One small gear drives both jaws of an electric gripper, turning back and forth through 239 degrees at up to 45 rpm. It sits on a 6 mm reducer shaft with a flat that leaves 5.5. From the lower face of its bearing as datum, the shaft reaches 11.5 up. The bearing is 10 in bore and 5 wide. Two racks of module 0.5, pressure angle 20 degrees, have their pitch lines 6 either side of the axis and their teeth from 6.5 to 12 up. The pocket around the gear is 13.6 across and closed at 12. Torque is 1.09 N m in steady holding and 1.49 N m at peak, which one rack may take alone. Grease lubricates it, and 800 are made yearly.

Pitch lines at 6 and module 0.5 fix 24 teeth, 13 across the tips. The height is mine to choose: 6.7 of teeth on a hub 5 high ends at 11.7, 0.3 under the pocket's roof.

One rack alone can take 1.49/0.006 = 248 N. Over 4.7 of full tooth contact the root stress is about 310 MPa, so I use 16MnCr5 with case-hardened teeth. The blank is turned and broached, then hobbed on that bore so that the teeth run true to the shaft.

The hub is ground to 10 for the bearing, which then supports the gear right under its teeth. The D-shaped bore is 0.06 over the shaft, for retaining compound and for what the quench moves; the flat carries the torque. Tooth thickness is cut 0.05 down for backlash. A chamfer of 0.5 on the hub leads the bearing on.

The model, in CadQuery:

```python
"""Pinion."""

import math
import cadquery as cq

PINION_BEARING = (10, 19, 5)  # 6800: bore, outside, width; 840 N static, against 440 N when one jaw takes the peak torque alone
MODULE, TEETH, PRESSURE_ANGLE, BACKLASH = 0.5, 24, 20, 0.05  # backlash comes off each of the two
PITCH_R, TOOTH_PITCH = MODULE * TEETH / 2, math.pi * MODULE
PINION_W, PINION_LEAD, HUB_D, HUB_H = 6.7, 0.5, PINION_BEARING[0], PINION_BEARING[2]  # the hub is ground k5
PINION_GAP = 0.06
SHAFT_D = 6
SHAFT_FLAT = 5.5


def tooth_gap():
    """One involute gap of the pinion, half a pitch past the +x axis."""
    alpha = math.radians(PRESSURE_ANGLE)
    base_r, root_r, out_r = PITCH_R * math.cos(alpha), PITCH_R - 1.25 * MODULE, PITCH_R + 1.1 * MODULE

    def flank(r, side):
        roll = math.acos(min(base_r / r, 1))
        half = (TOOTH_PITCH / 2 + BACKLASH) / (2 * PITCH_R) + math.tan(roll) - roll - (math.tan(alpha) - alpha)
        return r * math.cos(math.pi / TEETH + side * half), r * math.sin(math.pi / TEETH + side * half)

    radii = [base_r + (out_r - base_r) * k / 5 for k in range(6)]
    return (
        cq.Workplane("XY", origin=(0, 0, HUB_H))
        .moveTo(*flank(root_r, -1))
        .lineTo(*flank(base_r, -1))
        .spline([flank(r, -1) for r in radii[1:]], includeCurrent=True)
        .lineTo(*flank(radii[-1], 1))
        .spline([flank(r, 1) for r in radii[-2::-1]], includeCurrent=True)
        .lineTo(*flank(root_r, 1))
        .threePointArc(flank(root_r, 0), flank(root_r, -1))
        .close()
    )


def d_section(d, over_flat):
    """A shaft or bore with one flat, toward +x."""
    x = over_flat - d / 2
    y = math.sqrt((d / 2) ** 2 - x**2)
    return cq.Workplane("XY").moveTo(x, -y).lineTo(x, y).threePointArc((-d / 2, 0), (x, -y)).close()


gap = tooth_gap().extrude(PINION_W).val()
gaps = cq.Workplane("XY").polarArray(0, 0, 360, TEETH).eachpoint(lambda loc: gap.moved(loc))
seat = d_section(SHAFT_D + PINION_GAP, SHAFT_FLAT + PINION_GAP).extrude(HUB_H + PINION_W)

out_r, top = PITCH_R + MODULE, HUB_H + PINION_W
pinion = (
    cq.Workplane("XZ")
    .polyline([
        (0, 0),
        (HUB_D / 2 - PINION_LEAD, 0),
        (HUB_D / 2, PINION_LEAD),
        (HUB_D / 2, HUB_H),
        (out_r, HUB_H),
        (out_r, top - PINION_LEAD),
        (out_r - PINION_LEAD, top),
        (0, top),
    ])
    .close()
    .revolve(360, (0, 0), (0, 1))
    .cut(gaps)
    .cut(seat)
)

result = pinion
```
